- One of the tumblers in a small key lock for a window winder, for the key's lowest cut. Each lock has two: 120,000 a year.
- Datum: the plug's axis; "up" is the way the key lifts.
- Slides up and down in a slot of 1.15 × 6.15 mm through a 13 mm plug, which turns in a 13.1 mm bore. Grooves in the bore are 7.6 mm from the axis.
- Key in: blade 2 mm thick, lower edge 3.15 mm below the axis, cut edge 1.8 mm above it. The tumbler must then lie wholly inside the plug. Elsewhere the blade reaches up to 3 mm above the axis, at the key's highest cut, and must still pass.
- Key out: it must drop 1.2 mm into the groove.
- Spring: 2 mm across, 4.1 mm to one side, pushing down with less than 1 N; its lower end is 1.8 mm below the axis with the key in. Some slots have it on the other side.

With the right key in, the ends must be inside a 6.5 mm radius, so they are arcs of 6.4 mm. Dropped by 1.2 mm, the lower end reaches 7.6 mm, the full depth of the groove, and catches the bore by about 1 mm.

The width is 6 mm and the thickness 1 mm, free in the slot. The key passes through a window 2.4 mm wide. Its top edge is 1.8 mm above the axis and rides on the key's cut. The window is 6.3 mm high: when the highest part of the blade passes, the tumbler rises 1.2 mm more, and its lower edge still clears the blade by 0.15 mm. The tumbler's upper end then reaches 7.6 mm; the draft of the cast groove leaves it about 0.1 mm there. The side webs are 1.8 mm.

A small lug on one side, its top 1.8 mm below the axis, takes the spring. Turned over, the same piece serves the slots with the spring on the other side.

Brass slides well against a zinc plug and does not rust. The piece is blanked with its window in one stroke and tumbled.

CAD program (FreeCAD, mm):

```python
"""Low wafer."""

import FreeCAD as App
import Part
from FreeCAD import Vector

END_PLAY = 0.4
PLUG_D = 13
WAFER_R, WAFER_W, WAFER_T, WAFER_LIFT = 6.4, 6, 1, 1.2
WAFER_SPRING_X, WAFER_SPRING_TOP, WAFER_SPRING_L = 4.1, 1.8, 4.8
KEY_W, KEY_T, CUTS = 6, 2, {"Low": 1.8, "Middle": 2.4, "High": 3}


def rounded_box(length, width, radius, x, y):
    """A box as thick as the wafer, its lower left corner at x, y and its upright edges rounded."""
    box = Part.makeBox(length, width, WAFER_T, Vector(x, y, -WAFER_T / 2))
    upright = [e for e in box.Edges if abs(e.tangentAt(e.FirstParameter).z) > 0.9]
    return box.makeFillet(radius, upright)


def make_wafer(cut):
    """Drawn as the key holds it, just inside the plug. The window's top rides on the key's cut; the spring bears on the lug."""
    lug = WAFER_SPRING_TOP - WAFER_SPRING_L + WAFER_LIFT
    spring_lug = rounded_box(3, 1.2, 0.3, WAFER_SPRING_X + 0.85 - 3, lug - 1.2)
    window = rounded_box(
        KEY_T + END_PLAY, KEY_W + 0.3, 0.2, -(KEY_T + END_PLAY) / 2, cut - (KEY_W + 0.3)
    )
    disc = Part.makeCylinder(WAFER_R, WAFER_T, Vector(0, 0, -WAFER_T / 2))
    strip = Part.makeBox(
        WAFER_W, PLUG_D, WAFER_T, Vector(-WAFER_W / 2, -PLUG_D / 2, -WAFER_T / 2)
    )
    return disc.common(strip).fuse(spring_lug).cut(window).removeSplitter()


result = make_wafer(CUTS["Low"])
Part.show(result)
```
